- A thumb button on a robot's wrist, pressed while the arm is led by hand. It must work wherever along its length it is pressed.
- Datum: the centre of the pocket's flat floor; x along the pocket, z outward.
- Pocket in the painted casting: round-ended, 40.6 × 12.6 mm.
- Switch board: lies on the floor, round-ended, 29.4 × 8.4 and 0.8 thick.
- Two switches on it, at x = ±8, each 5 × 5. Their stems end at z = 3.1 and sink by 0.5; each has its own return spring.
- The wrist is roughly round about an axis parallel to y at z = −42. The pressed face should follow it.
- Dust, sweat and wiping must not reach the switches.
- 600 are made a year.

If the cap itself bends, no sliding gap is left for dirt. So this is one silicone moulding, its rim bonded all round to the pocket's floor, and its roof gives by the switches' 0.5 mm.

The outline is 33 × 12. It needs a pocket of 33.6 × 12.6, which is asked of the casting's designer and leaves 0.3 play all round. The top is curved at 48.5 about the wrist's axis: 6.5 high in the middle and 3.6 at the tips, with its edge rounded by 0.8. A hollow 30 × 9 and 3.1 deep clears the board and just meets both stems. The roof is 2.7 thick over the switches and thins to 1.0 at the hollow's ends, where it flexes most easily.

The wall is 1.5 thick all round, and the rim offers about 112 mm² for the adhesive.

A pocket of 40.6 has room for a button 40 long, but that wouldn't work along its whole length. With the same hollow its end walls would be solid down to the floor, so a thumb on the last 5 mm at either end, a quarter of the length in all, would press no switch. With end walls of 1.5 the hollow would reach x = 18.5, where the top is only 2.8 high, and break through. At 33, no point of the button lies more than 8.5 along it from the middle of a stem, which is within half a thumb's width. The pocket has to be shortened with it: one of 40.6 would leave a gap of 3.8 at each end, where dirt collects.

The model, in build123d:

```python
"""Long button. A silicone cap. Its rim is bonded all round to the pocket's floor, and its roof bends down on the switches."""

from functools import cache
from build123d import *

BUTTON_FLOOR = 42  # from the wrist's axis
BAR_AT, BAR_SIZE = 102, (33, 12)
TAB_AT, TAB_SIZE = 81, (26, 12)


@cache
def button_outline(along, grow=0.0):
    """The long bar, or the half-round tab of another button, which is not built here."""
    with BuildSketch() as outline:
        if along == BAR_AT:
            SlotOverall(*BAR_SIZE)
        else:
            half, height = TAB_SIZE[0] / 2 + 2, TAB_SIZE[1] / 2
            with BuildLine():
                ThreePointArc((-half, -height), (0, height), (half, -height))
                Line((half, -height), (-half, -height))
            make_face()
            fillet(outline.vertices(), 3)
        if grow:
            offset(amount=grow)
    return outline.face()


BUTTON_CROWN = {BAR_AT: 48.5, TAB_AT: 51.5}  # radius about the wrist's axis
SWITCH_STEM = (2.4, 2.3)
BUTTON_BOARD = 0.8
BUTTON_WALL = 1.5
BAR_HOLLOW = 30


def button_hollow(along, play=0.0):
    """The room under a button."""
    with BuildSketch() as hollow:
        if along == BAR_AT:
            SlotOverall(BAR_HOLLOW - 2 * play, BAR_SIZE[1] - 2 * (BUTTON_WALL + play))
        else:
            add(button_outline(along, -BUTTON_WALL - play))
    return hollow.sketch


along = BAR_AT

with BuildPart() as button:
    extrude(button_outline(along), 12, (0, 0, 1))
    with Locations((0, 0, -BUTTON_FLOOR)):
        Cylinder(BUTTON_CROWN[along], 30, rotation=(90, 0, 0), mode=Mode.INTERSECT)
    fillet(button.faces().sort_by(Axis.Z)[-1].edges(), 0.8)
    extrude(button_hollow(along), BUTTON_BOARD + SWITCH_STEM[1], (0, 0, 1), mode=Mode.SUBTRACT)

result = button.part
```
